Ground plate of a small, light XY-and-rotation stage. Datum: table centre, on the machine's surface.
- Drive module, repeated at 180° and 270°: rail 9 wide, 55 long, along X at (13,−25.5), underside Z7, three M3 at 20 pitch. Bracket on Z8: M3 on 11×18 about (−42.5,−53); 3 mm dowels at (−47,−53), (−27,−53). Its wall, X−56.5 to −51.5, and a 25 wide motor plate outside it hang to Z3. Two 4 mm stop pins at (−10,−39.5), (36,−39.5) take 170 N.
- At 90°: rail 7 wide, same place, underside Z7.5, four M2 at 15 pitch.
- Spring bracket: M2.5 at (50.5,−53.5), (50.5,−45.5).
- Sensor board, 41 square, 1 thick, top at Z3.5, removable downwards; sensors reach Z7.5 within 32 square. M2 at (±17.75,±17.75), (−26,48), (−10,48). Its tail ends in a socket at X−18, +Y edge.
- Machine: M4 screws from above; 4 mm pins at X±40.
- 200 yearly.

The stage has to be light, so I mill the base from 6061, 8 mm thick. The rail seats and the holes for stop pins and bracket dowels are cut from the top in one set-up, because the modules can only be as true to each other as these are. The underside follows.

Each rail seat is 0.2 mm wider than its rail, and the outer flank is the datum. The seats are 1 mm deep for the 9 mm rails and 0.5 for the 7 mm one. At a driven rail's screws 7 mm remains for M3 threads.

The outline is notched at each bracket, which leaves 0.5 mm to the hanging wall. The stop pins' holes are 3.98, for a press fit.

The sensor board lies in a 3.5 mm pocket that leaves 4.5 mm for its M2 threads. A 34 mm window lets the sensors stand up inside the plate's thickness, and a bay opens the rear edge for the socket. The M4 heads sink 4.5 mm, below the top.

The hole for the machine's pin at X−40 is 4.02, and the one at X40 is a slot along X, 4.02 wide and 5 long. A 4 m6 pin measures 4.004 to 4.012, so in two round holes of exactly 4 mm the base would jam, and nothing would take up an error in the 80 mm pitch. Now it slips on with 0.008 to 0.016 of play, and the slot allows the pitch an error of almost 0.5 either way.

The model, in FreeCAD:

```python
"""Base."""

import math

import FreeCAD as App
import Part
from FreeCAD import Vector

DRIVE_TURNS = {"X1": 0, "X2": 180, "Y": 270}
IDLE_TURN = 90
PIVOT_X, PIVOT_Y = 13, -25.5
AXIS_Y = -53
LEAD_IN = 0.3  # chamfer of the bores for pins and dowels
GUIDE_ROOM = 0.2  # a seat is this much wider than its rail; its outer flank is the datum
PRESS = 0.02  # interference of stop pins and dowels
SLOT_DEPTH = 0.5  # depth of the idle rail's seat
CLEAR = {2: 2.4, 2.5: 2.9, 3: 3.4, 4: 4.5}
COUNTERBORE = {2: 4.2, 3: 6, 4: 8}
BASE_T, BASE_R = 8, 3
BASE_DRIVEN, BASE_IDLE = 65, 55  # centre to a driven edge, and to the idle one
NOTCH_X, NOTCH_Y, NOTCH_R = -51, -35, 5.5  # room for a bracket's wall
MOUNT_INSET = 5
MOUNT_HOLES = [(BASE_IDLE - MOUNT_INSET, 0), (0, BASE_DRIVEN - MOUNT_INSET), (MOUNT_INSET - BASE_DRIVEN, 0), (0, MOUNT_INSET - BASE_DRIVEN)]
MOUNT_SINK = 4.5  # the heads of the machine's M4 screws lie under the base's top
LOCATE_D, LOCATE_PITCH, LOCATE_DEPTH = 4.02, 80, 5  # hole and slot in the underside, which slip over the machine's 4 m6 pins
LOCATE_SLOT_L = 5  # along X, to take up an error in the pins' pitch
STOP_D = 4
STOP_PITCH, STOP_Y = 46, -39.5
STOPS = [(PIVOT_X + side * STOP_PITCH / 2, STOP_Y) for side in (-1, 1)]
LIGHT = {"rail_w": 7, "pitch": 15}
HEAVY = {"rail_w": 9, "pitch": 20}
LOWER_RAIL_L = 55
DRIVEN_RAIL_HOLES = 3
IDLE_RAIL_HOLES = 4
DRIVEN_SEAT = 1  # depth of a driven rail's seat, whose outer flank is the datum
MOTOR_X = -61  # its flange face
PLATE_T = 4.5
BRACKET_X = MOTOR_X + PLATE_T
FOOT_X, FOOT_ALONG, FOOT_ACROSS = 14, 11, 18
FOOT_DOWEL_D = 3
FOOT_DOWEL_XS = (9.5, 29.5)
SPRING_X = 44
UPRIGHT_Y = -45
SHOE_SCREW_X, SHOE_SCREW_YS = 6.5, (-8.5, -0.5)  # from the spring's axis and the upright's face
BOARD_SIDE = 41
BOARD_R = 2.75
BOARD_INSIDE_R = 1
BOARD_PLAY = 0.5
POCKET_DEPTH = 3.5
WINDOW, WINDOW_R = 34, 6
NECK_X, NECK_W, JOG_Y = -3, 10, 37.5  # between two screws of X2's rail, then round the mounting hole
SOCKET_X = -18
SOCKET_BAY_W, SOCKET_BAY_L, SOCKET_BAY_R = 23, 10, 3.2
SOCKET_SCREW_Y, SOCKET_SCREW_PITCH = 48, 16
BOARD_END = BASE_DRIVEN - BOARD_PLAY
UP, DOWN = Vector(0, 0, 1), Vector(0, 0, -1)


def turned(points, turns):
    """The points of drive X1, repeated for the modules at these turns."""
    return [App.Rotation(UP, turn).multVec(Vector(*p)) for turn in turns for p in points]


def grid(along, across, x=0, y=0):
    return [(x + i * along / 2, y + j * across / 2) for i in (-1, 1) for j in (-1, 1)]


def row(pitch, count):
    return [(k - (count - 1) / 2) * pitch for k in range(count)]


def rounded(corners):
    """A face from corners (x, y) or (x, y, radius)."""
    points = [Vector(c[0], c[1], 0) for c in corners]
    bends = []  # start, middle and end of each corner
    for k, c in enumerate(corners):
        p = points[k]
        if len(c) == 2:
            bends.append((p, None, p))
            continue
        r = c[2]
        back = (points[k - 1] - p).normalize()
        ahead = (points[(k + 1) % len(points)] - p).normalize()
        half = back.getAngle(ahead) / 2
        reach = r / math.tan(half)
        middle = p + (back + ahead).normalize() * (r / math.sin(half) - r)
        bends.append((p + back * reach, middle, p + ahead * reach))
    edges = []
    for k, (start, middle, end) in enumerate(bends):
        edges.append(Part.LineSegment(bends[k - 1][2], start).toShape())
        if middle is not None:
            edges.append(Part.Arc(start, middle, end).toShape())
    return Part.Face(Part.Wire(edges))


def slot(pitch, width, z=0):
    """The outline of a slot along X, with this pitch between the centres of its ends."""
    x, r = pitch / 2, width / 2
    return Part.Wire([
        Part.LineSegment(Vector(-x, -r, z), Vector(x, -r, z)).toShape(),
        Part.Arc(Vector(x, -r, z), Vector(x + r, 0, z), Vector(x, r, z)).toShape(),
        Part.LineSegment(Vector(x, r, z), Vector(-x, r, z)).toShape(),
        Part.Arc(Vector(-x, r, z), Vector(-x - r, 0, z), Vector(-x, -r, z)).toShape(),
    ])


def hole(d, point):
    """A bore through the base."""
    return Part.makeCylinder(d / 2, BASE_T, Vector(point[0], point[1], 0))


def seat(d, depth, mouth, direction):
    """A bore with its lead-in."""
    bore = Part.makeCylinder(d / 2, depth, mouth, direction)
    return bore.fuse(Part.makeCone(d / 2 + LEAD_IN, d / 2, LEAD_IN, mouth, direction))


BASE_OUTLINE = [
    (NOTCH_X, -BASE_DRIVEN), (BASE_IDLE, -BASE_DRIVEN, BASE_R), (BASE_IDLE, -NOTCH_Y), (-NOTCH_X, -NOTCH_Y + BASE_IDLE + NOTCH_X, NOTCH_R),
    (-NOTCH_X, BASE_DRIVEN), (NOTCH_Y, BASE_DRIVEN), (NOTCH_Y, -NOTCH_X, NOTCH_R), (-BASE_DRIVEN, -NOTCH_X),
    (-BASE_DRIVEN, NOTCH_Y), (NOTCH_X, NOTCH_Y, NOTCH_R),
]
SOCKET_BAY = [
    (SOCKET_X - SOCKET_BAY_W / 2, BASE_DRIVEN + SOCKET_BAY_L), (SOCKET_X - SOCKET_BAY_W / 2, BASE_DRIVEN - SOCKET_BAY_L, SOCKET_BAY_R),
    (SOCKET_X + SOCKET_BAY_W / 2, BASE_DRIVEN - SOCKET_BAY_L, SOCKET_BAY_R), (SOCKET_X + SOCKET_BAY_W / 2, BASE_DRIVEN + SOCKET_BAY_L),
]
HEAD_EDGE, NECK_XS, JOG_YS = BOARD_SIDE / 2, [NECK_X + x for x in row(NECK_W, 2)], [JOG_Y + y for y in row(NECK_W, 2)]
BAY_XS = [SOCKET_X + x for x in row(SOCKET_BAY_W - 2 * BOARD_PLAY, 2)]
BOARD_OUTLINE = [
    (-HEAD_EDGE, -HEAD_EDGE, BOARD_R), (HEAD_EDGE, -HEAD_EDGE, BOARD_R), (HEAD_EDGE, HEAD_EDGE, BOARD_R), (NECK_XS[1], HEAD_EDGE, BOARD_INSIDE_R),
    (NECK_XS[1], JOG_YS[1], BOARD_R), (BAY_XS[1], JOG_YS[1], BOARD_INSIDE_R), (BAY_XS[1], BOARD_END, BOARD_INSIDE_R), (BAY_XS[0], BOARD_END, BOARD_INSIDE_R),
    (BAY_XS[0], JOG_YS[0], BOARD_R), (NECK_XS[0], JOG_YS[0], BOARD_INSIDE_R), (NECK_XS[0], HEAD_EDGE, BOARD_INSIDE_R), (-HEAD_EDGE, HEAD_EDGE, BOARD_R),
]
WINDOW_OUTLINE = [(i * WINDOW / 2, j * WINDOW / 2, WINDOW_R) for i, j in ((-1, -1), (1, -1), (1, 1), (-1, 1))]
DRIVEN_RAIL_SCREWS = [(PIVOT_X + x, PIVOT_Y) for x in row(HEAVY["pitch"], DRIVEN_RAIL_HOLES)]
IDLE_RAIL_SCREWS = [(PIVOT_X + x, PIVOT_Y) for x in row(LIGHT["pitch"], IDLE_RAIL_HOLES)]
RAIL_SEATS = [(HEAVY, DRIVEN_SEAT, DRIVE_TURNS.values()), (LIGHT, SLOT_DEPTH, [IDLE_TURN])]
FOOT_SCREWS = grid(FOOT_ALONG, FOOT_ACROSS, BRACKET_X + FOOT_X, AXIS_Y)
FOOT_DOWELS = [(BRACKET_X + x, AXIS_Y) for x in FOOT_DOWEL_XS]
SENSOR_SCREWS = grid(*[BOARD_SIDE - 2 * BOARD_R] * 2)
SOCKET_SCREWS = [(SOCKET_X + x, SOCKET_SCREW_Y) for x in row(SOCKET_SCREW_PITCH, 2)]
SHOE_SCREWS = [(SPRING_X + SHOE_SCREW_X, UPRIGHT_Y + y) for y in SHOE_SCREW_YS]

driven = DRIVE_TURNS.values()
base = rounded(BASE_OUTLINE).extrude(UP * BASE_T)
top = Vector(0, 0, BASE_T)

for guide, depth, turns in RAIL_SEATS:  # each rail lies against its seat's outer flank
    outline = slot(LOWER_RAIL_L + 1, guide["rail_w"] + GUIDE_ROOM, BASE_T - depth)
    rail_seat = Part.Face(outline).extrude(UP * depth)
    rail_seat = rail_seat.translated(Vector(PIVOT_X, PIVOT_Y + GUIDE_ROOM / 2, 0))
    for turn in turns:
        base = base.cut(rail_seat.rotated(Vector(0, 0, 0), UP, turn))

# pocket for the sensor board
base = base.cut(rounded(BOARD_OUTLINE).makeOffset2D(BOARD_PLAY).extrude(UP * POCKET_DEPTH))

# window for its sensors and bay for its socket
for outline in (WINDOW_OUTLINE, SOCKET_BAY):
    base = base.cut(rounded(outline).extrude(UP * BASE_T))

bores = []
for x, y in MOUNT_HOLES:
    bores.append(hole(CLEAR[4], (x, y)))
    bores.append(Part.makeCylinder(COUNTERBORE[4] / 2, MOUNT_SINK, Vector(x, y, BASE_T - MOUNT_SINK)))
bores += [seat(STOP_D - PRESS, BASE_T, p + top, DOWN) for p in turned(STOPS, driven)]
bores += [seat(FOOT_DOWEL_D - PRESS, BASE_T, p + top, DOWN) for p in turned(FOOT_DOWELS, driven)]
bores += [hole(3, p) for p in turned(FOOT_SCREWS, driven) + turned(DRIVEN_RAIL_SCREWS, driven)]
bores += [hole(2.5, p) for p in SHOE_SCREWS]
bores += [hole(2, p) for p in turned(IDLE_RAIL_SCREWS, [IDLE_TURN]) + SENSOR_SCREWS + SOCKET_SCREWS]
bores.append(seat(LOCATE_D, LOCATE_DEPTH, Vector(-LOCATE_PITCH / 2, 0, 0), UP))
for bore in bores:
    base = base.cut(bore)

# slot for the machine's other pin
slot_at = Vector(LOCATE_PITCH / 2, 0, 0)
slot_pitch = LOCATE_SLOT_L - LOCATE_D
base = base.cut(Part.Face(slot(slot_pitch, LOCATE_D)).extrude(UP * LOCATE_DEPTH).translated(slot_at))

# the slot's lead-in
lead_in = Part.makeLoft([slot(slot_pitch, LOCATE_D + 2 * (LEAD_IN - z), z) for z in (0, LEAD_IN)], True, True)
base = base.cut(lead_in.translated(slot_at))

result = base.removeSplitter()
Part.show(result)
```
